- Protects the shoulder motor of a welding robot from spatter and knocks.
- Datum: the motor's axis on its mounting face.
- The motor is 130 mm square and stands 168 mm out from the face. The last 30 mm is a cap 100 mm across.
- Its two plugs leave toward the rear, and cables arrive there. That side must stay accessible, and heat must get out.
- Fixing points: two M4 threads in the mounting face, 84 mm above and below the axis.
- The cover comes off for service while the motor stays in place.
- No load beyond a hand leaning on it. Its colour must match the arm's.
- 40 a year.

At 40 a year an injection mould would never pay, and folded sheet would need many seams for this shape. So the cover is printed in PA12 powder and painted.

It is a faceted hood with 3 mm walls, about 224 x 212 mm and 178 deep. Inside, 7 mm remain beyond the motor's cap. The outline changes little up to 150 mm and then closes in, since only the round cap is left to cover there.

The rear wall is cut away up to 168 mm. Plugs and cables pass through that opening, and the motor's heat leaves by it, while the roof still shields them.

Two lugs inside the rim, 4 mm thick, take the M4 screws. Without holes the cover couldn't be screwed on, so each lug has a 4.5 mm hole right through. In line with it the hood has an 8 mm hole, which lets the screw's 7 mm head and a long driver through, so that the cover comes off from outside. The holes stand at x = 150 and y = -366 and -534 in the program.

The part in build123d (millimetres):

```python
"""J2 motor cover, the shoulder motor's.

z = 0 is the mounting face, and z points out of it; the rear is toward -x, and y points up.
The motor's axis stands at x = 150, y = -450, not at the origin.
"""

import math
from functools import cache
from build123d import *

X = Vector(1, 0, 0)
Y = Vector(0, 1, 0)
CUT = Mode.SUBTRACT
SHOULDER_HEIGHT = 450
SHOULDER_OFFSET = 150
PITCH = {3: 0.5, 4: 0.7, 5: 0.8, 6: 1, 8: 1.25, 10: 1.5, 12: 1.75, 16: 2, 20: 2.5}  # ISO 261
J2_COVER = [(0, [(25, 400), (75, 342), (212, 342), (246, 390), (246, 505), (200, 550), (45, 550), (25, 530)]),
            (150, [(22, 408), (92, 338), (208, 342), (236, 380), (234, 492), (186, 548), (42, 546), (22, 526)]),
            (178, [(22, 416), (100, 350), (200, 356), (216, 384), (216, 480), (176, 532), (46, 530), (22, 512)])]
COVER_WALL = 3
SCREW_HOLE, DRIVER_HOLE = 4.5, 8  # for an M4, and for its head and the driver
J2_COVER_SCREWS = [(SHOULDER_OFFSET, -SHOULDER_HEIGHT + s * 84) for s in (-1, 1)]
FRONT = Plane(origin=(0, 0, 0), x_dir=X, z_dir=-Y)  # sketch x, y are the piece's x, z


def outline(plane, points, radius=0):
    with BuildSketch(plane) as sketch:
        Polygon(*points, align=None)
        if radius:
            fillet(sketch.vertices(), radius)
    return sketch.sketch


def oblong(plane, width, height, radius=0, at=((0, 0),)):
    with BuildSketch(plane) as sketch:
        with Locations(*at):
            RectangleRounded(width, height, radius) if radius else Rectangle(width, height)
    return sketch.sketch


def block(x0, x1, y0, y1, z0, z1, mode=Mode.ADD, radius=0):
    extrude(oblong(Plane.XY.offset(z0), x1 - x0, y1 - y0, radius, [((x0 + x1) / 2, (y0 + y1) / 2)]), z1 - z0, mode=mode)


def spun(points, mode=Mode.ADD):
    """Revolves (radius, z) points about Z."""
    revolve(outline(FRONT, points), Axis.Z, mode=mode)


def tap_drill(size):
    return {8: 6.8, 12: 10.2}.get(size, size - PITCH[size])


@cache
def bit(d, depth, thread, through, sunk_d, sunk, reamed):
    """The room that drill, tap and counterbore leave."""
    core, end = (tap_drill(d) if thread else d) / 2, depth + 0.5 * through
    steps = [(sunk_d / 2, sunk)] * bool(sunk) + [(d / 2, thread)] * bool(thread and not through) + [(d / 2 if through else core, end)]
    points, top = [(0, 0.5)], 0.5
    for radius, deep in steps:
        points += [(radius, top), (radius, -deep)]
        top = -deep
    with BuildPart() as p:
        spun(points + [(0, -end - (not through) * core / math.tan(math.radians(59)))])
    return p.part


def drilled(spots, lug=4, reach=180):
    """Cuts the screw hole through each lug and, in line with it, the driver's hole through the hood."""
    add([Pos(x, y, lug + reach) * bit(SCREW_HOLE, lug + reach, 0, True, DRIVER_HOLE, reach, False) for x, y in spots], mode=CUT)


def faceted(levels, inset=0, radius=11):
    """The outlines of a hood at rising heights, to be lofted; with inset, those of the room inside it."""
    sketches = []
    for k, (height, points) in enumerate(levels):
        with BuildSketch(Plane.XY.offset(height - inset * (k > 0) * (1 if k == len(levels) - 1 else 0.5))) as sketch:
            Polygon(*[(x, -z) for x, z in reversed(points)], align=None)
            if inset:
                offset(amount=-inset, kind=Kind.INTERSECTION)
            fillet(sketch.vertices(), radius - inset)
        sketches.append(sketch.sketch)
    return sketches


def ears(spots, reach, height=4):
    """Lugs inside a hood's rim: each runs from its screw outward by reach."""
    for (x, y), (dx, dy) in zip(spots, reach):
        block(x - 7 + min(dx, 0), x + 7 + max(dx, 0), y - 7 + min(dy, 0), y + 7 + max(dy, 0), 0, height)


with BuildPart() as p:
    loft(faceted(J2_COVER), ruled=True)
    loft(faceted(J2_COVER, COVER_WALL), ruled=True, mode=CUT)
    ears(J2_COVER_SCREWS, [(0, -8), (0, 16)])
    block(0, 62, -528, -330, -1, 168, CUT)
    drilled(J2_COVER_SCREWS)

result = p.part
```
